Upper half of a drone autopilot's case, 44 x 70 mm. Datum: centre of the board's top face.
- Pin headers, 2.54 mm pitch: 3 x 8 at (-1.8, 28.3) and (0, -28.3); 3 x 12 along y at (-14.8, 0). Pins reach z 8.5. Plugs for the two 3 x 8 headers have a rib 0.8 mm wide and 1 mm proud on the signal side, which faces inward; none of them may go on turned round. The front header takes one 6-way plug, centred at x -4.34; the rear one takes single 3-pin plugs, on any of its eight columns.
- Cable sockets, 4.2 mm high, at (16.5, -19), (16.5, 7.5), (16.5, 19) and (-15.4, -20.4); their plugs are gripped by hand.
- USB at the +x side, y -5.5.
- Lights at x 11, y 12, 15 and 18; reset button at y 22.
- Barometer at (-14.5, 21), under 5 mm foam that the lid presses down.
- Screws, 2.2 mm with 4.2 mm heads, at (±16.5, ±29.5), but one at (16.5, 28).
- Lower shell: rim at z -1.6, with a lip 1.4 mm high set 1 mm in.
- 2,000 a year.

So many openings in a thin shell call for moulding, and ABS gives crisp edges. All openings face upward or run out at the rim, so the mould needs no slides; the header, socket and USB openings have walls that slope 3 degrees, where steel meets steel.

The header windows leave 0.4 mm round the headers. Notches on the signal side take the ribs, and a plug turned round strikes the edge.

The lid has two levels. Its middle rises to 7.3 mm above the board, to press the foam on the barometer. The ceiling there is 5.8 mm up, so on a usual barometer, 1 mm high, it alone would squeeze the 5 mm foam by only 0.2 mm, and a thin piece of foam might not touch at all. Three ribs, 1 mm high, therefore stand down from it over the barometer, which gives 1.2 mm. They are 0.8 mm wide, about half the wall, so that they hardly mark the top. Round the sockets it steps down to 4.4 mm, just above them, so fingers can grip the plugs. Only the socket at (-15.4, -20.4) is hemmed in: the raised middle stands against its +x end and about 2 mm from its plug on the +y side, so that plug has to be caught there with a nail.

Solid corners bear on the board, with 2 mm under each screw head. The skirt stops 0.25 mm above the lower shell's rim, so the screws always clamp the board and not the seam. It passes outside the lip with 0.1 mm of play, which locates the lid.

The part in CadQuery (millimetres):

```python
"""Autopilot lid. z runs up from the underside of the lower shell, 6.2 mm below the board's top face."""

import math
import cadquery as cq

DRAFT = 1
SHUT_OFF_DRAFT = 3
CORNERS = ((1, 1), (-1, 1), (-1, -1), (1, -1))
TAPPER_HOLE = 2.6
SEAM = 0.25  # between two shells, so that their screws always clamp the board
LIP_T = 0.9
LIP_PLAY = 0.1
CASE_W, CASE_L, CASE_H, CASE_R, CASE_RIM, WALL = 44, 70, 13.5, 3, 4.6, 1.5
LEDGE_Z, LEDGE_T, WELL_D, WELL_Z = 10.6, 1.2, 4.6, 8.2  # the lid steps down round its sockets and screws
DECK = [(-11.8, -38, -2.2, 0), (11.8, -38, 2.2, 0), (11.8, -13, 2.2, 1), (9.4, -10, 3.6, 1), (9.4, 38, 3.6, 0), (-25, 38, 0, 0), (-25, -16.8, 0, -0.5), (-11.8, -16.8, -2.2, -0.5)]
CASE_WALL = 1.9
BOARD_PLAY = 0.2
BOARD_T = 1.6
PILOT_SCREW = (16.5, 29.5)
SCREW_SHIFT = 1.5
PILOT_BOARD, PILOT_BOARD_Z = (CASE_W - 2 * (CASE_WALL + BOARD_PLAY), CASE_L - 2 * (CASE_WALL + BOARD_PLAY)), CASE_RIM
PIN_PITCH = 2.54
PLUG_KEY = (0.8, 1)  # rib on each plug's signal side, as on a J-type servo plug
HEADER_Y, INPUT_X, CHANNELS, ANALOG_X, ANALOG_PINS, RADIO_CHANNELS = 28.3, -1.8, 8, -14.8, 12, 6
SOCKET_W = 3.6
SOCKET_PITCH = 1.25
SOCKETS = {"Power": (16.5, -19, 0, 6), "Compass": (16.5, 7.5, 0, 4), "Satellite": (16.5, 19, 0, 5), "Telemetry": (-15.4, -20.4, -90, 5)}  # x, y, angle, ways
USB_Y, USB_OPENING = -5.5, 11.5  # micro-B
BAROMETER = (-14.5, 21)
FOAM_RIB, FOAM_RIB_H, FOAM_RIB_PITCH = (6, 0.8), 1, 1.8  # three ribs under the ceiling press the foam on the barometer
LIGHT_X, LIGHT_D, LIGHTS_Y, RESET_Y = 11, 1.8, (12, 15, 18), 22


def rounded(width, height, radius):
    shape = cq.Sketch().rect(width, height)
    return shape.vertices().fillet(radius).reset() if radius else shape


def flared(width, height, radius, at, depth, draft):
    """A rounded block that stands on the point at and widens upward."""
    spread = depth * math.tan(math.radians(draft))
    foot = rounded(width, height, radius)
    top = rounded(width + 2 * spread, height + 2 * spread, radius + spread if radius else 0)
    return cq.Workplane("XY", origin=at).placeSketch(foot, top.moved(cq.Location(cq.Vector(0, 0, depth)))).loft()


PILOT_SCREWS = [(sx * PILOT_SCREW[0], sy * PILOT_SCREW[1] - SCREW_SHIFT * (sx == sy == 1)) for sx, sy in CORNERS]  # one is set in, so that the three layers go together one way only
PILOT_TOP = PILOT_BOARD_Z + BOARD_T
CASE_SPLIT = CASE_RIM + SEAM
LEDGE_ROOF = LEDGE_Z - LEDGE_T


def socket_length(ways):
    return SOCKET_PITCH * (ways - 1) + 3


def case_plan(inset, z):
    return cq.Workplane("XY", origin=(0, 0, z)).placeSketch(rounded(CASE_W - 2 * inset, CASE_L - 2 * inset, CASE_R - inset))


def usb_notch(z, depth):
    """Room for the plug's grip, cut up from z."""
    return flared(3 * WALL, USB_OPENING, 0.5, ((PILOT_BOARD[0] + 3 * WALL) / 2, USB_Y, z), depth, SHUT_OFF_DRAFT)


RADIO_PLUG_X = INPUT_X + (RADIO_CHANNELS - CHANNELS) / 2 * PIN_PITCH
OUTPUTS_X = [(CHANNELS / 2 - 0.5 - k) * PIN_PITCH for k in range(CHANNELS)]


def header_windows(depth):
    """The openings over the pins. Notches on the signal side take the plugs' keys, so that no plug goes on turned round."""
    rows, row = 3 * PIN_PITCH + 0.8, CHANNELS * PIN_PITCH + 0.8
    z = CASE_H - WALL - 0.5
    windows = flared(rows, ANALOG_PINS * PIN_PITCH + 0.8, 0.5, (ANALOG_X, 0, z), depth, SHUT_OFF_DRAFT)
    for x, y in ((INPUT_X, HEADER_Y), (0, -HEADER_Y)):
        windows = windows.union(flared(row, rows, 0.5, (x, y, z), depth, SHUT_OFF_DRAFT))
    for x, y in [(RADIO_PLUG_X, HEADER_Y - rows / 2), *[(x, rows / 2 - HEADER_Y) for x in OUTPUTS_X]]:
        windows = windows.union(flared(PLUG_KEY[0] + 0.6, 2 * PLUG_KEY[1], 0, (x, y, z), depth, SHUT_OFF_DRAFT))
    return windows


def deck(foot_z, top_z, inset=0):
    """The raised middle of the lid with its sloping flanks, or the room so far inside it."""
    def rim(z, spread):
        points = [
            (x + dx * spread - ((dx > 0) - (dx < 0)) * inset, y + dy * spread - 2 * ((dy > 0) - (dy < 0)) * inset, z)
            for x, y, dx, dy in DECK
        ]
        return cq.Wire.makePolygon([cq.Vector(*p) for p in points], close=True)
    return cq.Workplane(obj=cq.Solid.makeLoft([rim(foot_z, 1), rim(top_z, 0)], True))


def pilot_lid_outside():
    case = case_plan(0, CASE_SPLIT).extrude(CASE_H - CASE_SPLIT, taper=DRAFT).faces(">Z").edges().chamfer(0.8)
    part = (
        cq.Workplane("XY")
        .box(2 * CASE_W, 2 * CASE_L, LEDGE_Z, centered=(True, True, False))
        .union(deck(LEDGE_Z, CASE_H))
        .intersect(case)
        .cut(header_windows(3))
    )
    for x, y, angle, ways in SOCKETS.values():
        socket = flared(SOCKET_W + 1, socket_length(ways) + 0.8, 0.5, (x, y, LEDGE_ROOF - 0.5), CASE_H, SHUT_OFF_DRAFT)
        part = part.cut(socket.rotate((x, y, 0), (x, y, 1), angle))
    lights = (
        cq.Workplane("XY", origin=(0, 0, LEDGE_ROOF - 0.5))
        .pushPoints([(LIGHT_X, y) for y in (*LIGHTS_Y, RESET_Y)])
        .circle(LIGHT_D / 2)
        .extrude(CASE_H, taper=-DRAFT)
    )
    part = part.cut(lights)
    for (x, y), (sx, sy) in zip(PILOT_SCREWS, CORNERS):  # each screw's well runs on into its corner, which keeps the walls even
        far_x, far_y = sx * (CASE_W / 2 - CASE_WALL - WELL_D / 2), sy * (CASE_L / 2 - CASE_WALL - WELL_D / 2)
        well = flared(WELL_D + abs(far_x - x), WELL_D + abs(far_y - y), WELL_D / 2, ((x + far_x) / 2, (y + far_y) / 2, WELL_Z), CASE_H, DRAFT)
        part = part.cut(well)
    holes = cq.Workplane("XY", origin=(0, 0, PILOT_TOP)).pushPoints(PILOT_SCREWS).circle(TAPPER_HOLE / 2).extrude(CASE_H)
    return part.cut(holes).cut(usb_notch(CASE_SPLIT, CASE_H))


def pilot_lid_room():
    block = 2 * WELL_D + 3
    part = (
        cq.Workplane("XY")
        .box(2 * CASE_W, 2 * CASE_L, LEDGE_ROOF, centered=(True, True, False))
        .union(deck(LEDGE_ROOF, CASE_H - WALL, 0.6))
        .intersect(case_plan(WALL, PILOT_TOP).extrude(CASE_H, taper=DRAFT))
    )
    for (x, y), (sx, sy) in zip(PILOT_SCREWS, CORNERS):  # the corners bear on the board
        part = part.cut(flared(block, block, 3.2, (x + sx * (block / 2 - 3.3), y + sy * (block / 2 - 3.3), PILOT_TOP), CASE_H, DRAFT))
    for k in (-1, 0, 1):  # the ribs over the barometer's foam
        part = part.cut(flared(*FOAM_RIB, 0.2, (BAROMETER[0], BAROMETER[1] + k * FOAM_RIB_PITCH, CASE_H - WALL - FOAM_RIB_H), 3 * FOAM_RIB_H, DRAFT))
    return part.union(case_plan(CASE_WALL - LIP_T - LIP_PLAY, CASE_SPLIT).extrude(PILOT_TOP - CASE_SPLIT, taper=DRAFT))


result = pilot_lid_outside().cut(pilot_lid_room())
```
